Three planet gears roll inside a fixed ring and pass torque from a central sun to the cage that turns a wheel; this job is the planet.

- Sun: 36 teeth. Ring: 108 internal teeth. Both are spur gears of module 0.8 and 20 degrees, cut 0.025 mm slack at the pitch circle.
- The planet's axis lies 28.8 mm from the sun's.
- It runs on a 12 mm pin, with a drawn-cup needle bearing of 12 x 18 x 16.
- The cage that holds it is 22.2 mm wide inside, and a 1 mm thrust washer goes on each side.
- Peak torque at the cage is 185 N m, shared by three planets and in both directions. The planet turns at up to 321 rpm on its pin.
- Teeth can't be ground after hardening. The planet may add no more than 0.025 mm of slack to each mesh.
- Greased for life. 900 a year.

The centre distance settles the teeth: 2 x 28.8 / 0.8 - 36 = 36. The pitch circle is 28.8 mm and the tips are at 30.4 mm.

Each pin carries 185 / 3 / 0.0288 = 2.14 kN, so each mesh carries half of that, 1.07 kN. A planet's tooth is pushed one way by the sun and the other way by the ring, which is hard on its root. That calls for a hard skin on a tough core: 16MnCr5, hobbed and case hardened. The case stays thin, about 0.16 mm, so that such small teeth don't harden through.

The gear is 20 mm wide, which uses all the room between the washers and leaves 0.2 mm of play. The bore is ground to 17.98 mm after hardening, to grip the needle cup. From there to the tooth roots at 26.8 mm there are 4.4 mm of rim. The teeth are cut 0.01 mm thin and are used as hardened. Cut 0.025 mm thin, like those of the sun and the ring, they would spend the whole slack allowed and leave nothing for the hob's tolerance or for warping. At 0.01 mm there is 0.015 mm left for both, and the teeth are measured after hardening to see that they keep within it.

The part in build123d (millimetres):

```python
"""Second planet."""

import math
from typing import NamedTuple
from build123d import *

class Round(NamedTuple):
    """A turned shape. A step is (diameter, to z), or (diameter, to z, end diameter) for a cone; the first starts at z = 0."""
    outside: list
    inside: list = []       # diameter 0 where the piece is solid
    grooves: list = []      # (root diameter, from z, to z), in the outside
    recesses: list = []     # (root diameter, from z, to z), in the bore
    edge: float = 0.5       # lead-in chamfer on every sharp edge

    @property
    def length(self):
        return self.outside[-1][1]


CUP_NIP = 0.018
NEEDLES_12 = (12, 18, 16)
WHEEL_D = 254
MODULE, PRESSURE_ANGLE, BACKLASH = 0.8, 20, 0.01    # of the 0.025 allowed, 0.015 is left for the hob and for warping
RING_TEETH = 108
SUN_2_TEETH = 36
PLANET_2_TEETH = (RING_TEETH - SUN_2_TEETH) // 2
PLANET_2_W = 20


def tip_d(teeth):
    return MODULE * (teeth + 2)


PLANET_2 = Round([(tip_d(PLANET_2_TEETH), PLANET_2_W)], [(NEEDLES_12[1] - CUP_NIP, PLANET_2_W)], edge=0.4)


def contour(steps, edge, bore=False):
    """The (radius, z) corners of an outside or a bore, with its sharp edges broken."""
    corners, z = [], 0
    for d, to, *end in steps:
        corners += [p for p in ((d / 2, z), ((end[0] if end else d) / 2, to)) if p not in corners[-1:]]
        z = to
    far = 1000 if bore else 0
    path, points = [(far, 0), *corners, (far, z)], []
    for a, b, c in zip(path, path[1:], path[2:]):
        u, v = Vector(*b) - Vector(*a), Vector(*c) - Vector(*b)
        turn = u.normalized().cross(v.normalized()).Z * (-1 if bore else 1)
        size = min(edge, u.length / 2, v.length / 2)
        if turn > 0.99 and b[0] > 0 and size > 0.1:
            points += [tuple(Vector(*b) - u.normalized() * size)[:2], tuple(Vector(*b) + v.normalized() * size)[:2]]
        else:
            points.append(b)
    return points


def section(shape):
    """The half section of a turned shape, to be revolved about Z."""
    with BuildSketch(Plane.XZ) as half:
        Polygon((0, 0), *contour(shape.outside, shape.edge), (0, shape.length), align=None)
        if shape.inside:
            Polygon((-1, 0), *contour(shape.inside, shape.edge, bore=True), (-1, shape.length), align=None, mode=Mode.SUBTRACT)
        for d, start, end in shape.grooves:
            with Locations((d / 2, start)):
                Rectangle(WHEEL_D, end - start, align=Align.MIN, mode=Mode.SUBTRACT)
        for d, start, end in shape.recesses:
            with Locations((0, start)):
                Rectangle(d / 2, end - start, align=Align.MIN, mode=Mode.SUBTRACT)
    return half.sketch


def polar(radius, angle):
    return radius * math.cos(math.radians(angle)), radius * math.sin(math.radians(angle))


def flanks(teeth, inner, outer, thicker):
    """For each involute tooth, three points up one flank and three down the other."""
    pressure = math.radians(PRESSURE_ANGLE)
    base = MODULE * teeth / 2 * math.cos(pressure)

    def half_angle(radius):
        roll = math.acos(min(base / radius, 1))
        return math.degrees((math.pi / 2 + thicker / MODULE) / teeth + math.tan(pressure) - pressure - math.tan(roll) + roll)

    radii = (inner, MODULE * teeth / 2, outer)
    return [[polar(r, 360 * k / teeth - half_angle(r)) for r in radii] + [polar(r, 360 * k / teeth + half_angle(r)) for r in radii[::-1]] for k in range(teeth)]


def toothed(teeth, z):
    """The outline through the flanks of all teeth."""
    with BuildSketch(Plane.XY.offset(z)) as outline:
        with BuildLine():
            for tooth, following in zip(teeth, teeth[1:] + teeth[:1]):
                ThreePointArc(*tooth[:3])
                Line(*tooth[2:4])
                ThreePointArc(*tooth[3:])
                Line(tooth[5], following[0])
        make_face()
    return outline.sketch


def tooth_gaps(teeth, z):
    """What the hob takes out of a spur gear's blank."""
    with BuildSketch(Plane.XY.offset(z)) as gaps:
        Circle(tip_d(teeth) / 2 + 1)
        add(toothed(flanks(teeth, MODULE * (teeth / 2 - 1.25), tip_d(teeth) / 2 + 0.05, -BACKLASH), 0), mode=Mode.SUBTRACT)
    return gaps.sketch


with BuildPart() as planet:
    revolve(section(PLANET_2), Axis.Z)
    extrude(tooth_gaps(PLANET_2_TEETH, 0), PLANET_2_W, mode=Mode.SUBTRACT)

result = planet.part
```
